Close the knee lock of a leg brace. Datum: knee axis; x forward, y up, z out from the lock's leg-side face, in mm.

- Journals of 9 at (0, 0) and 8 at (24, -21) end at z = 15.8 with a 0.3 mm chamfer, tapped M5 and M4. The cover ties them; each brings up to 1.3 kN sideways.
- Moving parts fill the lock up to z = 14.6. The back plate's face is at z = 3.5.
- A solenoid, 11 × 19, enters from below at y = -57, axis x = 0, z = 8. Its side dips 1 mm into a window in the back plate, 7 mm wide and open from below up to y = -36. Its plunger's 6.5 head works above it.
- A 6 mm release shaft at (-10.5, -23.6) carries a lever from z = 19.3. Two 2.5 mm pins stop it, at (1.6, -14.7) and (2.9, -30.3).
- A 5 mm detent ball and its spring stand at (-8.7, -36.5), from z = 5.7.
- An end cap takes an M3 screw at (-10, -48).
- In front of x = 8.5 and below y = -31.8 lies the seat of a side bar, whose screws go in from the cover's side.

Keep it light. Four a year.

Everything here hangs on two tied journals, so the cover is a 4.5 mm plate with recesses 1.2 mm deep for their ends. The journals' chamfers leave 0.9 mm of that to bear. At 1.3 kN the smaller recess bears 1300 / (8 × 0.9) = 181 MPa, which 7075 takes. Countersinks keep both screw heads flush.

It is milled from solid, because plate and solenoid block are one piece, and then anodised. The block reaches down to the back plate. Its 11.1 mm bore opens from below and narrows to 7 mm for the plunger's head. Over the back plate's window the bore breaks through the block's face, 6.5 mm wide. A 1.8 mm wall continues upward and closes the lower part of the lock's rear.

The block is also deep enough for the detent's 13.4 mm hole and the blind M3 thread. The release shaft gets a plain 6 mm bore, and the stop pins press fits.

To save mass, the plate is hollowed from inside to a 1.2 mm floor within a 2 mm rim. The pocket stays clear of the axle's seat and of the line between the journals.

The model, in build123d:

```python
"""Large cover. Built in the brief's coordinates and mirrored at the end, so the finished part lies from z = -3.5 to -19.1."""

from math import asin, cos, degrees, radians, sin, sqrt, tan
from build123d import *

OFFSET = 22  # the bars run this far ahead of the knee axis
PIN_PRESS = 0.02
SLIP = 0.1
SMALL_CORNER, CORNER = 2.1, 3.2  # inside corners of milled pieces
CLEAR = {2.5: 2.9, 3: 3.4, 4: 4.5, 5: 5.5}
CORE = {2: 1.6, 2.5: 2.05, 3: 2.5, 4: 3.3, 5: 4.2, 8: 6.8}
BLIND_THREAD, BLIND_CORE = 7.5, 9
SINK = 2.24  # head of an ISO 10642 screw, in thread diameters
BAR_T = 5
SEAT_W = 27
SEAT_FLOOR = 5
SEAT_REAR, SEAT_FRONT, SEAT_T = OFFSET - SEAT_W / 2, OFFSET + SEAT_W / 2, SEAT_FLOOR + BAR_T
LOCK_END = -32
LOCK_REAR, LOCK_TOP, LOCK_WAIST, LOCK_STEP, LOCK_BOTTOM, LOCK_STOP, LOCK_HEEL = -22, 27, -17, -20, -57, 6, 12
BACK_T = 3.5
WASHER_T = 0.5
COVER_T = 4.5
UPPER_Z = BACK_T + WASHER_T + SLIP / 2
COVER_Z = UPPER_Z + SEAT_T + WASHER_T + SLIP / 2
LOCK_T = COVER_Z + COVER_T
AXLE_D = 9
PAWL_PIVOT = 8
RELIEF_RIM, RELIEF_SEAT, RELIEF_FLOORS, COVER_RELIEF_END = 2, 12.5, (1, 1.2), -17  # back plate and cover are hollowed from inside
SPIGOT = 1.2  # both journals enter the cover, which ties them together
PAWL_AT = (24, -21)
SOLENOID_X, SOLENOID_Z, SOLENOID_D, SOLENOID_LENGTH, WINDOW_W, BLOCK_TOP = 0, 8, 11, 19, 7, -32.5
PLUNGER_WAY = 7
SOLENOID_TOP = LOCK_BOTTOM + SOLENOID_LENGTH
CAP_SCREW = (-10, -48)
CAM_AT = (-10.5, -23.6)
CAM_D = 6
LEVER_W = 6
LEVER_GAP = 0.2
PEG_R = 15
PEG_D = 2.5
LEVER_ANGLE, LEVER_TURN = 20, 30  # it lies along the stride, so that the other leg can't brush it over
DETENT_R = 13
DETENT_ANGLE = -82
DETENT_BALL = 5
DIMPLE_D = 7.2
DIMPLE_ANGLE = 120
DETENT_D = 4.8
DETENT_WIRE = 0.7
DETENT_FITTED = 11
DIMPLE_DEPTH = DIMPLE_D / 2 / tan(radians(DIMPLE_ANGLE / 2))
DETENT_Z = LOCK_T + LEVER_GAP + DIMPLE_DEPTH - DETENT_BALL / 2 / sin(radians(DIMPLE_ANGLE / 2))
DETENT_FLOOR = DETENT_Z - sqrt(DETENT_BALL ** 2 - (DETENT_D - 2 * DETENT_WIRE) ** 2) / 2 - DETENT_FITTED
CUT = Mode.SUBTRACT
HANG = (Align.CENTER, Align.CENTER, Align.MAX)
FLIP = Rot(180, 0, 0)


def polar(r, angle, centre=(0, 0)):
    return centre[0] + r * cos(radians(angle)), centre[1] + r * sin(radians(angle))


def blend(sketch, *corners):
    """Rounds the sketch's corners nearest to each (x, y, radius)."""
    for x, y, r in corners:
        fillet(sketch.vertices().sort_by_distance((x, y, 0))[0], r)


def outline(*corners):
    """A face through corners (x, y) or (x, y, radius)."""
    points = [c[:2] for c in corners]
    area = sum(a[0] * b[1] - a[1] * b[0] for a, b in zip(points, points[1:] + points[:1]))
    with BuildSketch() as sketch:
        Polygon(*(points if area > 0 else points[::-1]), align=None)
        blend(sketch, *(c for c in corners if len(c) > 2 and c[2]))
    return sketch.sketch


def rectangle(x0, x1, y0, y1, r=0):
    return outline((x0, y0, r), (x1, y0, r), (x1, y1, r), (x0, y1, r))


def slab(sketch, z0, z1, mode=Mode.ADD):
    extrude(Pos(0, 0, z0) * sketch, amount=z1 - z0, dir=(0, 0, 1), mode=mode)


def hole(place, d, depth, mouth=0, core=None):
    """A hole down the -Z of place, with a 90 degree mouth; core is (d, depth) of a drilled end with its point."""
    with Locations(place):
        Cylinder(d / 2, depth, align=HANG, mode=CUT)
        if mouth:
            Cone(d / 2, mouth / 2, (mouth - d) / 2, align=HANG, mode=CUT)
        if core:
            Cylinder(core[0] / 2, core[1], align=HANG, mode=CUT)
            with Locations((0, 0, -core[1])):
                Cone(0, core[0] / 2, 0.3 * core[0], align=HANG, mode=CUT)


def sunk_hole(place, thread, depth):
    hole(place, CLEAR[thread], depth, SINK * thread)


def blind_thread(place, thread):
    hole(place, thread, BLIND_THREAD, core=(CORE[thread], BLIND_CORE))


def facing(at, way):
    """A place at a point, with its Z along way."""
    return Plane(at, z_dir=way).location


def to_inner_side():
    mirror(about=Plane.XY, mode=Mode.REPLACE)


LOCK_BACK = [(SEAT_FRONT, LOCK_STOP + 2), (OFFSET, LOCK_TOP, 10), (LOCK_REAR, LOCK_TOP, 14), (LOCK_REAR, LOCK_STEP, 8),
             (LOCK_WAIST, LOCK_STEP + LOCK_REAR - LOCK_WAIST, 4), (LOCK_WAIST, LOCK_BOTTOM, LOCK_HEEL)]
LOCK_PIVOTS = [((0, 0), AXLE_D, 5), (PAWL_AT, PAWL_PIVOT, 4)]
SOLENOID_SEAT = SOLENOID_LENGTH + 2 * SLIP
LOCK_SHOULDER, BLOCK_FRONT = LOCK_END + 2 * SLIP, SEAT_REAR - 2 * SLIP


def lock_relief(bottom):
    """Inside a rim, and clear of the axle's seat and of the load's way from the axle to the other journal and the bar."""
    left, window_top = SOLENOID_X - WINDOW_W / 2, SOLENOID_TOP + 2
    loaded = outline((0, 0), (SEAT_FRONT, 0), (SEAT_FRONT, LOCK_END), (SEAT_REAR + RELIEF_SEAT, LOCK_END))
    with BuildSketch() as sketch:
        add(outline(*LOCK_BACK, (left, LOCK_BOTTOM), (left, window_top), (SEAT_FRONT, window_top)))
        offset(amount=-RELIEF_RIM - CORNER)
        add(offset(loaded, RELIEF_SEAT + CORNER, mode=Mode.PRIVATE), mode=CUT)
        add(rectangle(LOCK_REAR, SEAT_FRONT, bottom + CORNER, 2 * LOCK_BOTTOM), mode=CUT)
        offset(amount=CORNER)
    return sketch.sketch


def peg_places():
    beside = degrees(asin((LEVER_W + PEG_D) / 2 / PEG_R))
    return [polar(PEG_R, angle, CAM_AT) for angle in (LEVER_ANGLE + beside, LEVER_ANGLE - LEVER_TURN - beside)]


DETENT_AT = polar(DETENT_R, DETENT_ANGLE, CAM_AT)


def solenoid_place(y):
    return facing((SOLENOID_X, y, SOLENOID_Z), (0, -1, 0))


plate = outline(*LOCK_BACK, (BLOCK_FRONT, LOCK_BOTTOM, 0.5), (BLOCK_FRONT, LOCK_SHOULDER, CORNER), (SEAT_FRONT, LOCK_SHOULDER, 0.5))
wall, top = 1.8, LOCK_STEP + 8
with BuildPart() as piece:
    slab(plate, COVER_Z, LOCK_T)
    with BuildSketch(Plane.XY.offset(BACK_T)):
        add(plate)
        add(outline((BLOCK_FRONT, LOCK_BOTTOM), (BLOCK_FRONT, BLOCK_TOP), (LOCK_WAIST + wall, BLOCK_TOP, SMALL_CORNER), (LOCK_WAIST + wall, LOCK_STEP - 4, 4),
                    (LOCK_REAR + wall, LOCK_STEP + 1, 6), (LOCK_REAR + wall, top), (LOCK_REAR, top), (LOCK_REAR, LOCK_BOTTOM)), mode=Mode.INTERSECT)
    extrude(amount=COVER_Z - BACK_T)
    slab(lock_relief(COVER_RELIEF_END), COVER_Z, LOCK_T - RELIEF_FLOORS[1], CUT)
    for at, d, thread in LOCK_PIVOTS:
        sunk_hole(Pos(*at, LOCK_T), thread, COVER_T)
        hole(Pos(*at, COVER_Z) * FLIP, d, SPIGOT)
    hole(Pos(*CAM_AT, LOCK_T), CAM_D, COVER_T)
    for at in peg_places():
        hole(Pos(*at, LOCK_T), PEG_D - PIN_PRESS, COVER_T)
    hole(Pos(*DETENT_AT, LOCK_T), DETENT_BALL + SLIP, LOCK_T - DETENT_FLOOR)
    blind_thread(Pos(*CAP_SCREW, LOCK_T), 3)
    hole(solenoid_place(LOCK_BOTTOM), SOLENOID_D + SLIP, SOLENOID_SEAT)
    hole(solenoid_place(LOCK_BOTTOM), PLUNGER_WAY, BLOCK_TOP - LOCK_BOTTOM)
    to_inner_side()

result = piece.part
```
